The nose of a drone needs a floor that keeps rain off the electronics and carries the camera. x counts from the centre line, y forward from mid-aircraft, z up from the frame's underside.

- M4 threads in the frame's underside at (±80, 249) and (±211, 206). The second pair is in corner blocks whose pockets are open below.
- The canopy's skirt, 2.5 mm thick, hangs round the tray. Its outer half plan runs along y = 359 from the arm seal to x = 64, then follows the lines through (45, 358), (128, 342), (163, 285) and straight back, with the corners at the last two points rounded to a radius of 40 mm; its lower edge is at z = 13 to 19.
- Canopy bosses end at (±105, 286), z = 66, for 3.5 mm thread-forming screws driven from below.
- A rubber arm seal presses backward against the tray at y = 353, z = 17 to 21.
- An 85 g camera's bracket hangs from two M3 screws at (±10, 286), with a 3.5 mm cable beside it at (-31, 286).
- Sun and rain; 300 a year.

Walls, deep screw wells and a flange in one sealed piece call for moulding. ASA keeps its strength in sunlight. Walls and floor are 2.5 mm thick, the walls of the wells 2.1 to 2.2 mm.

The rim rises to z = 21, higher than the canopy's lower edge, and stands a little over 1 mm inside the skirt, and 3 to 5 mm beside the arm seal. Water running off the canopy drips outside the tray. The floor slopes up toward the front and leaves a low end wall at y = 353 for the arm seal.

At the back a flat flange lies under the frame on four M4 screws and spreads sideways to close the pockets of the corner blocks.

Two conical wells rise to the canopy's bosses. They are 10.4 mm wide at the mouth and 8.2 mm at the top, so screw and driver pass and the core draws out. The screws then pull canopy and tray together. The floor has two 3.4 mm holes for the bracket and an 8 mm hole for the cable.

The model, in build123d:

```python
"""Front tray. The frame's underside, z = 0 in the brief, is at z = 485 here."""

import math
from build123d import *

def sin(a):
    return math.sin(math.radians(a))


def cos(a):
    return math.cos(math.radians(a))


def tan(a):
    return math.tan(math.radians(a))


BOTH = (1, -1)
X = Vector(1, 0, 0)
Z = Vector(0, 0, 1)
CLEAR = {3: 3.4, 4: 4.5, 5: 5.5, 6: 6.6}  # ISO 273 medium
PASS = 3.9
DRAFT = 1.5
WALL = 2.5
ARM_Z = 517
ROTOR_X, ROTOR_Y = 950, 505
SWEEP = 22
SIDE_ARM = 792
ROOT_X, ROOT_Y = ROTOR_X - SIDE_ARM * cos(SWEEP), ROTOR_Y - SIDE_ARM * sin(SWEEP)
BEAM_X = 148
BEAM_W = 20
BEAM_END = 256
BEAM_OUT = BEAM_X + BEAM_W / 2
BLOCK_BOLT_Y = 167
CROSS_T, FRAME_H = 16, 64
CROSS_Y = BEAM_END - CROSS_T / 2
FRAME_TOP, FRAME_UNDER = ARM_Z + FRAME_H / 2, ARM_Z - FRAME_H / 2
TRAY_SCREW_X = 80
BLOCK_HALF = 32
BLOCK_EAR = 10
BLOCK_FACE = 10
SHEET = 2
SHELF_TOP = FRAME_TOP + SHEET
NOSE = dict(back=162, tip=358, half=163, skirt=(498, 504), rim=506, floor=310, boss=(125, 180))
NOSE_PLAN = [(45, 358), (128, 342), (163, 285)]
CORNER_BLEND = 40
SEAL_T = 5
WELL = (105, 286)
CAMERA_LAMP = 31
BRACKET_SCREW = 10
BRACKET_Y = 286
TRAY_UNDER = FRAME_UNDER - WALL
SUB = Mode.SUBTRACT
UP = (Align.CENTER, Align.CENTER, Align.MIN)


def sketch(points, offset=0, plane=Plane.XY):
    """A closed outline through (x, y) or (x, y, corner radius)."""
    ends = []
    for before, here, after in zip(points[-1:] + points[:-1], points, points[1:] + points[:1]):
        p, radius = Vector(*here[:2]), here[2] if len(here) > 2 else 0
        a, b = (Vector(*before[:2]) - p).normalized(), (Vector(*after[:2]) - p).normalized()
        half = a.get_angle(b) / 2
        ends.append((p + a * (radius / tan(half)), p + (a + b).normalized() * (radius / sin(half) - radius), p + b * (radius / tan(half))) if radius else (p, None, p))
    edges = []
    for (start, middle, end), following in zip(ends, ends[1:] + ends[:1]):
        if middle is not None:
            edges.append(Edge.make_three_point_arc(start, middle, end))
        if (following[0] - end).length > 1e-6:
            edges.append(Edge.make_line(end, following[0]))
    face = Face(Wire(edges))
    return plane.offset(offset) * (face if face.normal_at().Z > 0 else -face)


def oblong(x0, x1, y0, y1, radius=0):
    return [(x0, y0, radius), (x1, y0, radius), (x1, y1, radius), (x0, y1, radius)]


def mirrored(half):
    """A whole outline from its half on +x."""
    return half + [(-p[0], *p[1:]) for p in reversed(half)]


def plain(at, along, d, depth, **more):
    return dict(at=Vector(at), along=Vector(along), d=d, depth=depth, **more)


def drill(holes):
    """Takes the holes out of the piece being built."""
    for h in holes:
        mouth = Plane(h["at"], z_dir=h["along"])
        tools = [Solid.make_cylinder(h.get("ream", h["d"]) / 2, h["depth"], mouth)]
        if "tap" in h:
            tools.append(Solid.make_cylinder(h["tap"] / 2, h["tap_depth"], mouth))
        if "countersink" in h:
            tools.append(Solid.make_cone(h["countersink"] / 2, 0, h["countersink"] / 2, mouth))
        for tool in tools:
            add(tool, mode=SUB)


def facet(a, b, c, inside):
    """The plane through three points, facing away from a point inside."""
    a, normal = Vector(a), (Vector(b) - Vector(a)).cross(Vector(c) - Vector(a)).normalized()
    return Plane(a, z_dir=normal if normal.dot(a - Vector(inside)) > 0 else -normal)


def side_wall(a, b, z, inside, lean=DRAFT):
    """A wall through two points of the plan at height z, leaning inward."""
    upright = facet((*a, z), (*b, z), (*a, z + 1), inside)
    return Plane(upright.origin, z_dir=upright.z_dir * cos(lean) + Z * sin(lean))


def faceted(planes, inset=0, radius=0):
    """The convex body behind the planes and their mirror images in x, with rounded edges."""
    body = Solid.make_box(500, 400, 300, Plane((-250, 100, 440)))
    for p in planes:
        for s in BOTH[:1 + (abs(p.z_dir.X) > 1e-6)]:
            knife = Plane((s * p.origin.X, p.origin.Y, p.origin.Z), z_dir=(s * p.z_dir.X, p.z_dir.Y, p.z_dir.Z))
            body = body.split(knife.offset(-inset - radius), Keep.BOTTOM)
    return body.offset_3d(None, radius, kind=Kind.ARC) if radius else body


def at_root(along, across):
    """A point of a corner block's plan, from the middle of its face along and across the arm."""
    return along * cos(SWEEP) - across * sin(SWEEP), along * sin(SWEEP) + across * cos(SWEEP)


def on_flank(x, across):
    """Where a line along the arm, that far to the side, reaches x."""
    return x - ROOT_X, (x - ROOT_X) * tan(SWEEP) + across / cos(SWEEP)


BLOCK_BACK, BLOCK_END = BEAM_OUT - ROOT_X, BEAM_END - ROOT_Y
BLOCK_PLAN = [on_flank(BEAM_OUT + 4, -BLOCK_HALF), at_root(0, -BLOCK_HALF), at_root(0, BLOCK_HALF), (*on_flank(BEAM_OUT + BLOCK_EAR, BLOCK_HALF), 7.5),
              (BLOCK_BACK + BLOCK_EAR, BLOCK_END, 2), (BLOCK_BACK, BLOCK_END), (BLOCK_BACK, BLOCK_BOLT_Y - 7 - ROOT_Y)]
BLOCK_TRAY_SCREW = at_root(-BLOCK_FACE / 2, 0)
INSIDE = (0, 260, 540)


def nose_walls():
    z, plan = NOSE["skirt"][0], NOSE_PLAN + [(NOSE["half"], NOSE["back"])]
    return [side_wall(a, b, z, INSIDE) for a, b in zip(plan, plan[1:])]


def tray_pan(end, inset=0):
    rim, tip, x = end["rim"], end["tip"] - SEAL_T, end["half"] - 4
    if end is NOSE:
        walls = [Plane(w.origin - w.z_dir * 4 + Z * 8, z_dir=(w.z_dir.X, w.z_dir.Y, -0.06)) for w in nose_walls()]
    else:
        walls = [side_wall(a, b, rim, INSIDE, -3) for a, b in (((x, 0), (x, 1)), ((x, tip - 24), (x - 24, tip)))]
    slope = facet((0, end["floor"], TRAY_UNDER), (1, end["floor"], TRAY_UNDER), (0, tip, rim - 4), INSIDE)
    pan = faceted([slope, side_wall((0, tip), (1, tip), rim, INSIDE, -3), Plane((0, 0, TRAY_UNDER), z_dir=-Z)], inset)
    return (pan & faceted(walls, inset, (CORNER_BLEND - 4 - inset) * (end is NOSE))).solid()


def under_tray(end):
    """All that lies below a tray's rim."""
    rim = [(100, 400), (100, FRAME_UNDER), (BEAM_END + 1, FRAME_UNDER), (BEAM_END + 2.5, end["rim"]), (420, end["rim"]), (420, 400)]
    return Solid.extrude(sketch(rim, -280, Plane.YZ), X * 560)


TRAY_FLANGE = mirrored([(BEAM_OUT + 2, CROSS_Y - 10, 4), (BEAM_OUT + 2, BLOCK_BOLT_Y + 5, 3), (BEAM_OUT + 32, BLOCK_BOLT_Y - 1, 6), (ROOT_X + BLOCK_PLAN[1][0], ROOT_Y + BLOCK_PLAN[1][1], 3),
                        (ROOT_X + BLOCK_PLAN[2][0] - 3, ROOT_Y + BLOCK_PLAN[2][1] + 7, 12), (BEAM_OUT + 14, BEAM_END + 1, 6)])
TRAY_SCREWS = [(s * x, y) for x, y in ((TRAY_SCREW_X, CROSS_Y + 1), (ROOT_X + BLOCK_TRAY_SCREW[0], ROOT_Y + BLOCK_TRAY_SCREW[1])) for s in BOTH]
WELL_TOP = SHELF_TOP - WALL


def tray_wells():
    return [Solid.make_cone(5.2, 4.1, WELL_TOP - TRAY_UNDER, Plane((s * WELL[0], WELL[1], TRAY_UNDER))) for s in BOTH]


end = NOSE

pan, room = tray_pan(end), tray_pan(end, WALL)
with BuildPart() as part:
    add(pan)
    add(room, mode=SUB)
    add(under_tray(end), mode=Mode.INTERSECT)
    extrude(sketch(oblong(-240, 240, 0, BEAM_END), TRAY_UNDER), amount=WALL, mode=SUB)
    extrude(sketch(TRAY_FLANGE, TRAY_UNDER), amount=WALL)
    with Locations(*[(s * WELL[0], WELL[1], FRAME_UNDER) for s in BOTH]):
        Cone(7.4, 6.2, SHELF_TOP - FRAME_UNDER, align=UP)
    add(tray_wells(), mode=SUB)
    drill([plain((s * WELL[0], WELL[1], WELL_TOP), Z, PASS, WALL) for s in BOTH] + [plain((*p, TRAY_UNDER), Z, CLEAR[4], WALL) for p in TRAY_SCREWS])
    if end is NOSE:
        drill([plain((s * BRACKET_SCREW, BRACKET_Y, TRAY_UNDER), Z, CLEAR[3], WALL) for s in BOTH] + [plain((-CAMERA_LAMP, BRACKET_Y, TRAY_UNDER), Z, 8, WALL)])

result = part.part
```
